The hand bracket of a wafer transfer arm is screwed to its wrist joint from above, and this part closes that place so that no dust from the joint reaches the wafers. Seen from the bracket's flat top face, there is a 31 mm opening on the wrist axis, in which a retaining disc ends 0.5 mm below the face, and round it four sunk screw heads in 6 mm counterbores on a 48 mm circle. The bracket's end is round, with a radius of 30 mm, and has two M2.5 threads on a 38 mm circle, opposite each other and midway between the counterbores. It carries no load, comes off for service, and is needed 200 times a year.

Nothing below the cap stands above the bracket's face, so a flat disc is enough. It needs no hollow and no spigot, since the two screws also place it.

The counterbores reach out to 24 + 3 = 27 mm from the axis. At 59 mm diameter the disc covers them with 2.5 mm to spare and stays 0.5 mm inside the bracket's round end, so no edge sticks out.

It is 2 mm thick. The countersinks for the M2.5 screws take 1.35 mm of that, and the heads lie flush. A 0.8 mm chamfer runs round the top edge, so a wiping cloth doesn't catch.

I turn it from 6061-T6 bar, countersink the two holes and anodise it, which gives a hard surface that can be wiped clean.

CAD program (build123d, mm):

```python
"""Wrist cap."""

import math
from build123d import *

CLEARANCE = {2.5: 2.9, 3: 3.4, 4: 4.5, 5: 5.5}
SINK = 2.24  # ISO 10642 head, in thread diameters


def circle_of(d, count, start=0):
    """Evenly spaced places on a circle of diameter d."""
    turns = [math.radians(start + 360 * k / count) for k in range(count)]
    return [(d / 2 * math.cos(t), d / 2 * math.sin(t)) for t in turns]


CAP_D, CAP_T, CAP_CHAMFER = 59, 2, 0.8
CAP_SCREWS = circle_of(38, 2, 135)


def section(*corners):
    """Half the section of a turned piece: corners (diameter, z), or (diameter, z, chamfer)."""
    with BuildSketch(Plane.XZ) as half:
        Polygon(*[(c[0] / 2, c[1]) for c in corners], align=None)
        for d, z, size in (c for c in corners if len(c) == 3):
            chamfer(half.vertices().sort_by_distance((d / 2, z, 0))[0], size)
    return half.sketch


def cutter(corners, up):
    with BuildPart() as tool:
        revolve(section(*[(d, depth if up else -depth) for d, depth in corners]), axis=Axis.Z)
    return tool.part


def countersunk(m, depth, up=False):
    return cutter([(0, 0), (SINK * m, 0), (CLEARANCE[m], (SINK * m - CLEARANCE[m]) / 2), (CLEARANCE[m], depth), (0, depth)], up)


def holes(places, z, tool):
    with Locations(*[(x, y, z) for x, y in places]):
        add(tool, mode=Mode.SUBTRACT)


with BuildPart() as cap:
    revolve(section((0, 0), (CAP_D, 0), (CAP_D, CAP_T, CAP_CHAMFER), (0, CAP_T)), axis=Axis.Z)
    holes(CAP_SCREWS, CAP_T, countersunk(2.5, CAP_T))

result = cap.part
```
